A test roller's 8 mm spindle needs a housing that floats on two flat springs, one above and one below, and hangs from a load cell. With x rearward along the spindle from the front edge of the springs' seats, two 688 bearings (8 x 16 x 5 mm) are centred at x = -1.5 and 33.5; the springs lie 11 mm above and below the axis, are 24 mm wide, and are clamped from x = 0 to 10 by M3 screws at y = ±9 and located by 2 mm pins at y = ±5. Behind that the springs run on over the housing and must be free to flex by 0.07 mm. The roller presses with 5 N, at worst 20 N, at x = -72.5, and the bearings are preloaded with 20 N; one a year.

At 20 N the front bearing carries 20 × (71 + 35) / 35 = 61 N, so alignment and friction matter more than strength. I mill the holder from 6061-T6 and ream both seats in one pass through the block. The bore is a transition fit, since a tighter one would squeeze the bearings and add drag.

A straight bore has no shoulders, so each outer ring stops on a snap ring in a 1.1 mm groove. The front bearing sits partly in a 21 mm boss, 4 mm long, and its groove ends 1.5 mm ahead of the M3 threads.

Only the first 10 mm are 22 mm high, held to 0.04 mm. Behind them the block is 1 mm lower on each side, which lets the springs flex freely. The pin holes are 3 mm deep and leave about 1 mm of metal over the bore; the M3 threads pass beside it.

The part in CadQuery (millimetres):

```python
"""Bearing holder. It floats on the two guide leaves and hangs from the load cell."""

import cadquery as cq

PITCH = {2.5: 0.45, 3: 0.5, 4: 0.7, 5: 0.8, 6: 1.0}  # ISO 261 coarse
REAM_SHORT = 0.5  # the drill goes so much deeper than the reamer
LEAD_IN = 0.5
HOLDER_L = 36
HOLDER_W = 24
HOLDER_H = 22
BOSS_D = 21
BOSS_L = 4
BEARING_D = 16
BEARING_W = 5
BEARING_SEAT = BEARING_D - 0.01  # transition fit: a tighter seat would add drag
SNAP_D = 16.8
SNAP_T = 1
SNAP_GROOVE = 1.1
SNAP_GROOVES = [BEARING_W - BOSS_L + SNAP_T - SNAP_GROOVE, HOLDER_L - BEARING_W - SNAP_T]
CLAMP_L = 10
LEAF_HOLES = 18
RELIEF = 1
LEAF_PIN_D = 2
LEAF_PIN_SUNK = 2.5
LEAF_PINS = 10
LEAF_PIN_Y = [-LEAF_PINS / 2, LEAF_PINS / 2]


def drilled(body, d, face, ys, depth):
    """Plain holes to a depth into a clamping face, in a row across the holder."""
    return (
        body.faces(face)
        .workplane(origin=(CLAMP_L / 2, 0, 0))
        .pushPoints([(0, y) for y in ys])
        .hole(d, depth)
    )


def tapped(body, m, face, ys, depth):
    """Blind threads, with the tap drill three pitches deeper."""
    body = drilled(body, m, face, ys, depth)
    return drilled(body, m - PITCH[m], face, ys, depth + 3 * PITCH[m])


holder = (
    cq.Workplane("XY")
    .box(HOLDER_L, HOLDER_W, HOLDER_H - 2 * RELIEF, centered=(False, True, True))
    .union(cq.Workplane("XY").box(CLAMP_L, HOLDER_W, HOLDER_H, centered=(False, True, True)))
    .union(cq.Workplane("YZ").circle(BOSS_D / 2).extrude(-BOSS_L))
)
for end in ("<X", ">X"):
    holder = (
        holder.faces(end)
        .workplane(origin=(0, 0, 0))
        .cskHole(BEARING_SEAT, BEARING_D + 2 * LEAD_IN, 90)
    )
for x in SNAP_GROOVES:
    holder = holder.cut(cq.Workplane("YZ", origin=(x, 0, 0)).circle(SNAP_D / 2).extrude(SNAP_GROOVE))
for face in (">Z", "<Z"):
    holder = tapped(holder, 3, face, [-LEAF_HOLES / 2, LEAF_HOLES / 2], 5.5)
    holder = drilled(holder, LEAF_PIN_D, face, LEAF_PIN_Y, LEAF_PIN_SUNK + REAM_SHORT)

result = holder
```
